- Holds a reference gauge at a robot's shoulder, over a notch in the swinging link.
- Datum: shoulder axis at x = y = 0, y up; z = 0 on the fixed housing's ear, z pointing toward the link.
- On the ear: M10 thread at (25.2, 179.2), a 6 mm dowel standing 6 mm proud at (2, 182), milled top edge at y = 195.
- Gauge: cartridge with an M8 × 7 stud, pointing at the axis at x = 0, z = 41. Its shoulder must sit 12 mm from the notch, which passes at radius 191.
- The link's lug sweeps up to radius 191; other parts of the link start at z = 54.
- Under the holder, a fixed flange of radius 166 about the axis stands out from z = 0 to 28.
- Load: a hand-held probe's push only.
- Dust and water jets. 1,000 a year.

Two faces at right angles are needed, one against the ear and one over the lug, so a sawn length of steel angle does the job: 60 × 60 × 8, with its legs cut down to 35 and 50. S235 is strong enough, as only a probe pushes on it. Paint keeps rust off.

The piece is 48 mm long and 8 mm thick. The leg on the ear ends at y = 168, 2 mm clear of the flange. Its outer leg spans y = 195 to 203. That leaves 4 mm over the passing lug and puts the cartridge's shoulder 12 mm from the notch. The M8 thread goes right through the 8 mm. The leg reaches z = 50, short of the link at 54.

One reamed hole takes the dowel and an 11 mm hole the M10 screw. The screw's play would let the holder turn slightly. Its top stands 8 mm above the ear's milled top, so a depth gauge that reads 8 mm down to both ends of that edge squares it before tightening.

The model, in CadQuery:

```python
"""Gauge holder."""

import math
import cadquery as cq

SHOULDER_Z = 705
CLEARANCE = {3: 3.4, 4: 4.5, 5: 5.5, 6: 6.6, 8: 9, 10: 11, 12: 13.5, 16: 17.5}
SMALL_DOWEL_D = 6
GAUGE_THREAD = 8
HOLDER_X, HOLDER_LEGS, HOLDER_T, HOLDER_GAUGE, HOLDER_DOWEL = (-10, 38), (35, 50), 8, 41, (2, 182)  # the angle that holds A2's gauge over the link's lug
EAR_ANGLE, EAR_R, EAR_TOP = 82, 181, 900


def polar(r, degrees):
    return r * math.cos(math.radians(degrees)), r * math.sin(math.radians(degrees))


HOLDER_TOP = EAR_TOP - SHOULDER_Z + HOLDER_T  # about A2, from the face of the ear

holder = (
    cq.Workplane("YZ", origin=(HOLDER_X[0], HOLDER_TOP, 0))
    .polyline([
        (0, 0),
        (0, HOLDER_LEGS[1]),
        (-HOLDER_T, HOLDER_LEGS[1]),
        (-HOLDER_T, HOLDER_T),
        (-HOLDER_LEGS[0], HOLDER_T),
        (-HOLDER_LEGS[0], 0),
    ])
    .close()
    .extrude(HOLDER_X[1] - HOLDER_X[0])
)

# screw and dowel
holder = (
    holder.copyWorkplane(cq.Workplane("XY", origin=(0, 0, HOLDER_T)))
    .pushPoints([polar(EAR_R, EAR_ANGLE)])
    .hole(CLEARANCE[10])
    .copyWorkplane(cq.Workplane("XY", origin=(0, 0, HOLDER_T)))
    .pushPoints([HOLDER_DOWEL])
    .hole(SMALL_DOWEL_D)
)

# A2 gauge
holder = (
    holder.copyWorkplane(cq.Workplane("ZX", origin=(0, HOLDER_TOP, 0)))
    .pushPoints([(HOLDER_GAUGE, 0)])
    .hole(GAUGE_THREAD)
)

result = holder
```
